In a drone's gimbal, this part joins a 600 g camera to the motor that tilts it. The motor's turning face has four M3 threads on a 24 mm circle round the tilt axis. The camera is 72 mm square in section, its edges rounded to 4 mm, with four M3 threads on a 24 mm circle in the middle of one side. That side must lie parallel to the tilt axis, 35 mm from it, with its bolt circle centred 42 mm out from the motor's face. The camera must also shift by 2 mm either way along the axis to balance the gimbal. A thin cable runs through the middle of the motor and on to the camera, and a 1.2 mm lead runs from there between bracket and camera to a sensor on the camera's back. It works outdoors in vibration, 200 a year.

Two faces at right angles call for an angle bracket. I laser-cut it from 4 mm sheet, 36 mm wide, and fold it once. The inside radius is 5 mm, only 1.25 times the thickness; 6061-T6 could crack there, so I take 5052-H32.

Space beside the motor sets the details. The camera's side is 42 − 36 = 6 mm from the motor's face, and the sheet takes 4 mm of that. The last 2 mm are needed for balancing, so no screw head may stand proud. The four motor holes are therefore countersunk to 6.8 mm, which leaves 2.3 mm of straight hole below.

On the upright leg the four holes are slots that allow 2 mm either way along the tilt axis. Each millimetre shifts the balance about the next axis by 0.6 × 9.8 = 6 N mm. Each leg has an 8 mm hole, and the one at the motor passes the cable. Both ends are round, concentric with their bolt circles.

The bend must also leave room for the full 2 mm toward the motor. With the upright leg 35 mm from the tilt axis, the camera's rounded edge would meet the bend after 1 mm, and at 2 mm they would overlap by √2 + 4 − 5 = 0.4 mm. So the leg stands 1 mm further out, at 36 mm, where the edge touches the sheet only at full shift: 1 + 4 = 5 mm, the bend's radius. An aluminium spacer disc, 1 mm thick and 36 mm across with four 3.4 mm holes, goes between leg and camera and keeps the camera's side at 35 mm. The camera screws are M3 × 10, which reach 10 − 4 − 1 = 5 mm into the camera.

At full shift the gap beside the motor also closes, which would crush the sensor's lead. The leg on the motor therefore has a slot for it, 3 mm wide, from the 8 mm hole straight out to the edge on the side of the camera's back.

CAD program (build123d, mm):

```python
"""Camera cradle."""

import math
from build123d import *

M3_CLEAR = 3.4
CAMERA_W = 72
CAMERA_DROP = 1
CAMERA_TRIM = 2
SERVO_PCD = 24
SERVO_LEAD_D = 8
BRACKET_T, BRACKET_W, BRACKET_BEND = 4, 36, 5
CRADLE_SINK_D = 6.8  # ISO 10642 M3
SPACER_T = 1  # a disc between upright leg and camera keeps the camera's edge off the bend
LEAD_SLOT_W = 3
CRADLE = (CAMERA_W / 2 - CAMERA_DROP + SPACER_T, CAMERA_W / 2 + CAMERA_TRIM + BRACKET_T)
DOWN = (Align.CENTER, Align.CENTER, Align.MAX)
CUT = Mode.SUBTRACT


def sin(angle):
    return math.sin(math.radians(angle))


def cos(angle):
    return math.cos(math.radians(angle))


def polar(radius, angle):
    return radius * cos(angle), radius * sin(angle)


def bolt_circle(diameter, start=45, count=4):
    return [polar(diameter / 2, start + 360 * k / count) for k in range(count)]


def bracket_end(length, trim=0):
    """One leg of the cradle in the flat: a bolt circle round a cable hole at the origin, slotted by trim either way."""
    with BuildSketch() as end:
        Circle(BRACKET_W / 2)
        Rectangle(length, BRACKET_W, align=(Align.MIN, Align.CENTER))
        Circle(SERVO_LEAD_D / 2, mode=CUT)
        with Locations(*bolt_circle(SERVO_PCD)):
            if trim:
                SlotCenterToCenter(2 * trim, M3_CLEAR, mode=CUT)
            else:
                Circle(M3_CLEAR / 2, mode=CUT)
    return end.sketch


(reach, height), outer = CRADLE, BRACKET_BEND + BRACKET_T
with BuildPart() as cradle:
    extrude(bracket_end(reach - BRACKET_BEND), amount=BRACKET_T)
    extrude(Plane((reach, 0, height), x_dir=(0, 0, -1), z_dir=(1, 0, 0)) * bracket_end(height - outer, CAMERA_TRIM), amount=BRACKET_T)
    with BuildSketch(Plane.XZ):
        with Locations((reach - BRACKET_BEND, outer)):
            Circle(outer)
            Circle(BRACKET_BEND, mode=CUT)
            Rectangle(outer, outer, align=(Align.MIN, Align.MAX), mode=Mode.INTERSECT)
    extrude(amount=BRACKET_W / 2, both=True)
    # The sensor's lead runs in a slot toward the camera's back
    Box(LEAD_SLOT_W, BRACKET_W, 3 * BRACKET_T, align=(Align.CENTER, Align.MIN, Align.CENTER), mode=CUT)
    with Locations(*[(x, y, BRACKET_T) for x, y in bolt_circle(SERVO_PCD)]):
        Cone(0, CRADLE_SINK_D / 2, CRADLE_SINK_D / 2, align=DOWN, mode=CUT)

result = cradle.part
```
